A battery hatch closes over two rails that slope at 45 degrees, and this seal keeps driving rain (IP55, -20 to 40 °C) out of the gap along one rail. When closed, the hatch's sheet lies 5 mm above the rail, held by two M5 knob screws 154 mm apart that pass through the gap. From the line of these screws the rail runs 13 mm down to its lower edge and 40 mm up; lengthwise the hatch covers 118 mm to each side of the middle. The hatch is opened for every battery change, and 300 seals are needed a year.

The gap is 5 mm but varies with bent sheet and with how far the knobs are turned, so the seal has to be soft and clearly thicker than the gap. Closed-cell foam 8 mm thick is squeezed by 3 mm, or 37.5%, and soaks up no water. It is die-cut from sheet in one stroke and glued to the rail, so it stays put when the hatch comes off.

The strip is 228 mm long, which keeps it 4 mm inside each end of the hatch. At 22 mm wide and centred on the screws, it ends 2 mm above the rail's lower edge. The two holes are 8 mm, so the M5 threads don't drag on the foam, and 7 mm of foam is left on either side of each hole. The corners are rounded to 3 mm.

The part in build123d (millimetres):

```python
"""Hatch seal."""

from build123d import *

KNOB_X = 77
HATCH_X = 118
HATCH_GASKET_R = 3


def spots(points, z=0, down=False):
    """Places on a level face, which looks up or down."""
    return [Location((x, y, z), (180 * down, 0, 0)) for x, y in points]


def outline(points):
    """A sketch through the points; a third number rounds that corner."""
    area = sum(a[0] * b[1] - a[1] * b[0] for a, b in zip(points, [*points[1:], points[0]]))
    with BuildSketch() as sketch:
        Polygon(*[p[:2] for p in (points if area > 0 else points[::-1])], align=None)
        for x, y, radius in (p for p in points if len(p) == 3 and p[2]):
            fillet(sketch.vertices().sort_by_distance((x, y, 0))[0], radius)
    return sketch.sketch


def turned(profile):
    """The half section of a round piece, from (diameter, z)."""
    return Plane.XZ * outline([(p[0] / 2, *p[1:]) for p in profile])


def holes(places, d, depth, sink=0, counterbore=None):
    """Holes into the faces at the places, plain, countersunk to a diameter or counterbored (diameter, depth)."""
    mouth = [(sink, 0), (d, (d - sink) / 2)] if sink else [(counterbore[0], 0), (counterbore[0], -counterbore[1]), (d, -counterbore[1])] if counterbore else [(d, 0)]
    tool = Solid.revolve(turned([(0, 0), *mouth, (d, -depth), (0, -depth)]).face(), 360, Axis.Z)
    with Locations(*places):
        add(tool, mode=Mode.SUBTRACT)


def block(x, y, z, radius=0, mode=Mode.ADD):
    """A box between the limits, its upright edges rounded."""
    extrude(Plane.XY.offset(z[0]) * outline([(x[0], y[0], radius), (x[1], y[0], radius), (x[1], y[1], radius), (x[0], y[1], radius)]), z[1] - z[0], mode=mode)


def around(size):
    return -size / 2, size / 2


HATCH_SEAL = (2 * HATCH_X - 8, 22)
HATCH_SEAL_T = 8
HATCH_SEAL_HOLE = 8

with BuildPart() as seal:
    block(around(HATCH_SEAL[0]), around(HATCH_SEAL[1]), (0, HATCH_SEAL_T), HATCH_GASKET_R)
    holes(spots([(-KNOB_X, 0), (KNOB_X, 0)], HATCH_SEAL_T), HATCH_SEAL_HOLE, HATCH_SEAL_T)

result = seal.part
```
